Four rotor arms of a quadcopter meet under its deck. A plate below must clamp their roots and tie them to each other.

1. Measured from the centre, the arms lie 43.1° either side of the crosswise axis. Each is 7 mm thick, and 10 mm wide at its end (radius 29), growing to 15 mm at radius 50.
2. M3 bolts pass up through plate, arm and a 2 mm deck at radii 34 and 56. The aircraft stands on their heads.
3. Each rotor lifts up to 17.5 N at radius 191.7.
4. Each arm has a pocket open below, 13 × 7 mm, centred at radius 45. Water must be able to leave it.
5. Four screws on a 30.5 mm square have their heads above this plate, and must be reached with a 2 mm hexagon key while it is on.
6. Mass counts. 3,000 a year.

When the rotors lift, the deck is pressed and this plate is pulled. At radius 45 the moment is 17.5 × 147 = 2,570 N mm; over the 9 mm between the middles of the two plates that is 286 N.

The shape is a cross of two 15 mm limbs, as wide as the arms, 127 mm from end to end. A 13 × 7 mm slot under each arm drains its pocket. It leaves 8 × 2 = 16 mm² of metal, so the pull gives 18 MPa there, far below the 240 MPa at which 6061-T6 yields.

The corners between the limbs are rounded at 22 mm. That avoids a sharp notch where the limbs meet, and keeps them joined round the 24 mm hole that lightens the middle. Four 4 mm holes let the key through.

The ring round the middle hole is the weakest place: ahead of the hole and behind it, only 6.4 mm of width is left. At the inner bolts each limb pulls with 17.5 × 158 / 9 = 307 N, of which each of these two necks carries 307 × cos 43.1° = 224 N, or 17.5 MPa over 12.8 mm². The four limbs also pull the ring out of round. Taken as an even ring of 15.2 mm radius, it is bent there by about 0.094 × 307 × 15.2 = 440 N mm, which adds 32 MPa. Together that is some 50 MPa, still far below 240, so a thickness of 2 mm is enough.

It is drilled and routed from sheet, all through cuts, then tumbled and anodised.

CAD program (build123d, mm):

```python
"""Bottom plate. The cross that clamps the arms' roots from below"""

import math
from build123d import *

SIDES = (-1, 1)
M3_CLEAR = 3.2
ROTOR_X, ROTOR_Y = 140, 131
ARM_ANGLE = math.degrees(math.atan2(ROTOR_Y, ROTOR_X))
ROTORS = {  # arm direction, hand (1: anticlockwise from above), angle of one blade
    "front right": (180 + ARM_ANGLE, 1, -22),
    "front left": (-ARM_ANGLE, -1, 18),
    "rear left": (ARM_ANGLE, 1, -21),
    "rear right": (180 - ARM_ANGLE, -1, -4),
}
ARM_SCREWS = (34, 56)
ROOT_SLOT, ROOT_SLOT_AT = (13, 7), sum(ARM_SCREWS) / 2  # a pocket between the clamp screws, which drains through the bottom plate
BOTTOM_T, BOTTOM_W = 2, 15
STACK_PITCH = 30.5
STACK = [(a * STACK_PITCH / 2, b * STACK_PITCH / 2) for a in SIDES for b in SIDES]


def polar(r, angle):
    return r * math.cos(math.radians(angle)), r * math.sin(math.radians(angle))


ARM_ANGLES = [arm for arm, _, _ in ROTORS.values()]
ARM_HOLES = [polar(r, a) for a in ARM_ANGLES for r in ARM_SCREWS]

with BuildPart() as plate:
    with BuildSketch() as plan:
        for angle in (ARM_ANGLE, -ARM_ANGLE):
            SlotCenterToCenter(2 * ARM_SCREWS[1], BOTTOM_W, rotation=angle)
        fillet(plan.vertices().sort_by_distance((0, 0, 0))[:4], 22)
        with Locations(*ARM_HOLES):
            Circle(M3_CLEAR / 2, mode=Mode.SUBTRACT)
        Circle(12, mode=Mode.SUBTRACT)
        with Locations(*[Rot(0, 0, a) * Pos(ROOT_SLOT_AT, 0) for a in ARM_ANGLES]):
            SlotOverall(*ROOT_SLOT, mode=Mode.SUBTRACT)
        with Locations(*STACK):  # a key reaches the stack screws
            Circle(2, mode=Mode.SUBTRACT)
    extrude(amount=BOTTOM_T)

result = plate.part
```
